Installers punch four insulated wires into this block with a 110 or LSA impact tool. It stands on a circuit board and guides the wires into four metal forks. Datum: middle of the fork row, on the board's top; y along the row, z up; mm.

- Forks at 3.81 pitch, 0.46 thick. Their shoulders, 2.6 wide, rest at z 1; below that they are 1.6 wide and go through to the board. The tips reach z 10.3, and the tines spread when wired.
- Copper 0.51 to 0.64, insulation over about 1.1. The wires must stop at z 7, and the tool cuts their ends on the +x side.
- The board is 1.6 thick, with 2.2 holes at x 2.3, y ±7. A steel floor lies 2.48 under it.
- Each blow is 100 N, and the board shouldn't carry it alone.
- The next rank of blocks is 17 away along y; the ceiling is at z 13.7.
- V-0, insulating, indoors; 1,920,000 a year.

Hammer blows rule out a brittle plastic, so I choose polycarbonate in a V-0 grade. The block is 16.4 long, 0.6 short of the next rank's pitch, and 12.5 high, so its towers stand 2.2 above the forks.

The wire slots are 2.8 wide at the mouth and 1.0 at their floor, z 7, so the towers pinch the insulation. A ledge at the same height on the +x side supports the wire while the tool cuts it.

At each slot, a pocket that measures 1.3 x 3 at its mouth lets the tines spread. It ends in a close seat for the fork, with a small funnel to lead the tail in.

Two pegs pass through the board and stop 0.1 above the steel floor. A blow on an end way puts 91 N on the nearer peg, whose tip has 2.9 mm2: 31 MPa, which polycarbonate takes.

Everything lies along the mould's pull, so many-cavity moulds need no slides.

The part in FreeCAD (millimetres):

```python
"""IDC block. Stands on z = 0, its four ways along y; the wires' ends leave toward +x."""

import math

import FreeCAD as App
import Part
from FreeCAD import Vector

T = 1.52
DRAFT = 0.5
PLAY = 0.1
BOARD_T = 1.6
BOARD_Z = 4
BOARD_TOP = BOARD_Z + BOARD_T
IDC_PITCH = 3.81
FORK_AT = [(i - 1.5) * IDC_PITCH for i in range(4)]
BLOCK_L, BLOCK_W, BLOCK_H, BLOCK_FLOOR, BLOCK_SEAT, LEDGE = 16.4, 4, 12.5, 1, 2.2, 1.5  # the blade cuts the wire off on the ledge
PEG_AT, PEG_D = [(2.3, -7), (2.3, 7)], 2  # the pegs pass through the board, and take the tool's blow to the steel floor
WIRE_FLOOR, WIRE_SLOT, WIRE_MOUTH, TOWER_TIP, POCKET, FUNNEL = 7, 1, 2.8, 1.6, (1.3, 3), 0.3
FORK_T = 0.46
FORK_W = 2.6
FORK_NECK = 1.6


def drafted_box(length, width, height, draft, at):
    """Box centred on at, narrowing away from it; a negative height goes down."""
    x, y, h = length / 2, width / 2, abs(height)
    inset = h * math.tan(math.radians(draft))
    wedge = Part.makeWedge(-x, 0, -y, inset - y, inset - x, x, h, y, y - inset, x - inset)
    return wedge.rotated(Vector(0, 0, 0), Vector(1, 0, 0), math.copysign(90, height)).translated(at)


block = drafted_box(BLOCK_W, BLOCK_L, BLOCK_H, DRAFT, Vector(0, 0, 0))
ledge_w = BLOCK_W / 2 + LEDGE
block = block.fuse(drafted_box(ledge_w, BLOCK_L, WIRE_FLOOR, DRAFT, Vector(ledge_w / 2, 0, 0)))
peg_l = BOARD_TOP - T - PLAY
peg_tip = PEG_D / 2 - peg_l * math.tan(math.radians(DRAFT))
for x, y in PEG_AT:
    block = block.fuse(Part.makeCone(PEG_D / 2, peg_tip, peg_l, Vector(x, y, 0), Vector(0, 0, -1)))
block = block.removeSplitter()

neck, knee = WIRE_SLOT / 2 + PLAY, BLOCK_H - TOWER_TIP
half = [(WIRE_SLOT / 2, WIRE_FLOOR), (neck, knee), (WIRE_MOUTH / 2, BLOCK_H)]
outline = half + [(-y, z) for y, z in half[::-1]]
for at in FORK_AT:  # wire slots between pointed towers
    points = [Vector(-BLOCK_W, at + y, z) for y, z in outline]
    slot = Part.Face(Part.makePolygon(points + points[:1]))
    block = block.cut(slot.extrude(Vector(2 * BLOCK_W, 0, 0)))

for size, floor, draft in ((POCKET, BLOCK_SEAT, DRAFT), ((FORK_T, FORK_W), BLOCK_FLOOR, 0), ((FORK_T, FORK_NECK), 0, 0)):
    # room for the tines, the fork's seat, its neck
    for y in FORK_AT:
        block = block.cut(drafted_box(*size, floor - BLOCK_H, draft, Vector(0, y, BLOCK_H)))
for y in FORK_AT:  # a funnel leads the fork's tail into its seat
    block = block.cut(drafted_box(FORK_T + 2 * FUNNEL, FORK_W, -FUNNEL, 45, Vector(0, y, BLOCK_SEAT)))

result = block.removeSplitter()
Part.show(result)
```
